A knob for the vacuum valve of a benchtop oven, to be turned with finger and thumb, finely enough to ease the valve open. We need 400 a year.

The panel lies 20 mm deep in a recess. From its face, the valve's shaft runs from 5 to 13.8 mm out; it is 4.45 mm in diameter, with a flat 1.7 mm from its axis. Opening the valve brings the shaft, and the knob with it, 2.5 mm further out.

On one side, 42 mm from the axis, is a second knob, 24 mm in diameter, whose front is 17 mm from the panel. On the other side the recess ends 24 mm from the axis. When the oven's door is swung right open, it lies 28 mm in front of the panel, and the knob must clear it at full opening. Wet or gloved hands will use it.

In the recess, fingers would jam between the two knobs, so I carry the gripping rim forward on a slim hub. The hub is 18 mm in diameter and 12 mm long. The wheel in front of it starts level with the other knob's face and ends 25 mm from the panel. With the valve fully open that becomes 27.5 mm, so the open door clears it, though only just.

A 40 mm wheel gives fine control. It leaves 10 mm to the second knob and 4 mm to the side of the recess. The rim is 8 mm wide and knurled for wet hands, with a 1.5 mm radius in front.

The bore is 4.5 mm and 9 mm deep, just past the shaft's end. An M3 set screw in the hub bears on the flat; 6 mm long, it sinks below the hub's surface. The knob is turned from 6061-T6, cross-drilled and black anodised.

The model, in OpenSCAD:

```openscad
// Vacuum knob. z = 0 is the back of the hub, 5 mm in front of the panel's face; z points out of the recess.

$fn = 96;
eps = 0.01;

SHANK = 4.5;
KNOB_BORE_L = 9;
VENT_KNOB_D = 24;
SET_D = 3;
SET_Z = 3;
// the wheel stands out of the recess, in front of the vent knob
VACUUM_KNOB_D = 40;
WHEEL_T = 8;
HUB_D = 18;
HUB_L = 12;
WHEEL_FILLET = 1.5;
WHEEL_CHAMFER = 0.5;
BACK = [-90, 0, 0];

module boss(d, z0, z1) {
    translate([0, 0, z0])
        cylinder(d = d, h = z1 - z0);
}

module knob_bore() {
    boss(SHANK, -eps, KNOB_BORE_L);
    translate([0, 0, SET_Z])
        rotate(BACK)
            boss(SET_D, 0, VENT_KNOB_D);
}

module wheel() {
    r = VACUUM_KNOB_D / 2;
    translate([0, 0, HUB_L])
        rotate_extrude()
            polygon(concat(
                [[0, 0], [r - WHEEL_CHAMFER, 0], [r, WHEEL_CHAMFER]],
                [for (a = [0 : 5 : 90])
                    [r - WHEEL_FILLET + WHEEL_FILLET * cos(a),
                     WHEEL_T - WHEEL_FILLET + WHEEL_FILLET * sin(a)]],
                [[0, WHEEL_T]]
            ));
}

module knob() {
    difference() {
        union() {
            wheel();
            boss(HUB_D, 0, HUB_L + eps);
        }
        knob_bore();
    }
}

knob();
```
